One of four folding arms of a quadcopter; it carries a motor and hides the leads.

Measured outward from the hinge pin, and upward from the root's axis:
- Root: a bonded socket with a 29.2 mm bore holds the arm from 15 to 50 mm.
- Motor: its axis is 304 mm out. Its clamp has a 29.15 mm bore, reaches from 212 to 260 mm, and lies level, 48 mm above the root, so that the folded arm passes over the next hinge's latch.
- A 4 mm stud crosses the root end horizontally. Seen looking outward, it starts 18.5 mm to the right of the arm's axis, at 39 mm, and leans 8 degrees toward the hinge, so it crosses the axis at 36.4 mm.
- A 3.2 mm rivet from below fixes the motor's roll: at 220 mm for 3 degrees one way, at 242 mm for 3 degrees the other. One arm must suit both.
- Thrust 33 N; about 0.5 kg at the tip. Bending frequency well above 44 Hz with a rigid root. The two-bladed rotor turns at about 42 Hz in hover and 58 Hz at full thrust.
- 600 a year; no moulds.

Without a mould, a bent round tube is the plain way to join two level ends at different heights. Both sockets set its outside at 29 mm.

A 1.5 mm wall in aluminium 6061-T6 gives I = 12,290 mm⁴. At the socket's mouth, 33 N x 254 mm / 847 mm³ is 10 MPa, so strength is ample. The stiffness 3EI/L³ is 156 N/mm; with 0.5 kg that is 89 Hz, twice the required figure and 1.5 times the rotor's top rate, before the hinge gives way at all. But the two blades pass at twice the rotor's rate, 84 Hz in hover and 117 Hz at full thrust, so they can make the arm resonate. Before the batch is made, a finished arm must be tapped on its real hinge, with motor and propeller in place. If it rings near 84 Hz or above, the wall must be thinner, not thicker: 1 mm gives I = 8,630 mm⁴ and 75 Hz with a rigid root, between the rotor's top rate and the blades' rate in hover. If it rings near 58 Hz or below, the hinge must be stiffer.

Two opposite 32 degree bends of 80 mm radius, with 44 mm straight between them, make the rise. The radius is 2.8 times the diameter, so the tube is bent over a mandrel in the softer T4 temper and aged to T6 afterwards. Straight ends of 43 and 79 mm fill socket and clamp.

The stud's hole goes through both walls. The two rivet holes pass only the lower wall, tilted 3 degrees opposite ways, so one piece fits every corner.

CAD program (FreeCAD, mm):

```python
"""Boom."""

import math
import FreeCAD as App
import Part
from FreeCAD import Vector

HINGE_R = 155
ROOT_HALF_W = 17
STUD_X = 39
STUD_D = 4
STUD_LEAN = 8
BOOM_D = 29
BOOM_WALL = 1.5
BOOM_START = 15
BEND_R, BEND_ANGLE, ROOT_STRAIGHT, MID_STRAIGHT = 80, 32, 43, 44
MOTOR_R, MOTOR_ROLL, TUBE_END = 458.5, 3, -44
BOOM_RISE = 2 * BEND_R * (1 - math.cos(math.radians(BEND_ANGLE))) + MID_STRAIGHT * math.sin(math.radians(BEND_ANGLE))
BEND_RUN = 2 * BEND_R * math.sin(math.radians(BEND_ANGLE)) + MID_STRAIGHT * math.cos(math.radians(BEND_ANGLE))
TIP_STRAIGHT = MOTOR_R + TUBE_END - HINGE_R - BOOM_START - ROOT_STRAIGHT - BEND_RUN
ROLL_RIVET_X, RIVET_D = {1: -84, -1: -62}, 3.2  # by the rotor's hand: only one pair of holes lines up, and sets the roll; the other drains

X, Y, Z = Vector(1, 0, 0), Vector(0, 1, 0), Vector(0, 0, 1)


def bent_rod(r):
    """Solid round rod along the boom's path."""
    slope = App.Rotation(-Y, BEND_ANGLE)
    rise_centre = Vector(BOOM_START + ROOT_STRAIGHT, 0, BEND_R)
    level_centre = Vector(BOOM_START + ROOT_STRAIGHT + BEND_RUN, 0, BOOM_RISE - BEND_R)

    section = Part.Face(Part.Wire(Part.Circle(Vector(BOOM_START, 0, 0), X, r).toShape()))
    first = section.extrude(X * ROOT_STRAIGHT)
    section = section.translated(X * ROOT_STRAIGHT)
    rise = section.revolve(rise_centre, -Y, BEND_ANGLE)
    section = section.rotated(rise_centre, -Y, BEND_ANGLE)
    along = slope.multVec(X * MID_STRAIGHT)
    middle = section.extrude(along)
    section = section.translated(along)
    level = section.revolve(level_centre, Y, BEND_ANGLE)
    section = section.rotated(level_centre, Y, BEND_ANGLE)
    tip = section.extrude(X * TIP_STRAIGHT)
    return first.multiFuse([rise, middle, level, tip])


boom = bent_rod(BOOM_D / 2).cut(bent_rod(BOOM_D / 2 - BOOM_WALL))

stud_axis = App.Rotation(Z, STUD_LEAN).multVec(Y)
boom = boom.cut(Part.makeCylinder((STUD_D + 0.1) / 2, 40, Vector(STUD_X, -ROOT_HALF_W - 1.5, 0), stud_axis))

for hand, x in ROLL_RIVET_X.items():
    down = App.Rotation(X, hand * MOTOR_ROLL).multVec(-Z)
    boom = boom.cut(Part.makeCylinder((RIVET_D + 0.1) / 2, BOOM_D, Vector(MOTOR_R - HINGE_R + x, 0, BOOM_RISE), down))

result = boom
Part.show(result)
```
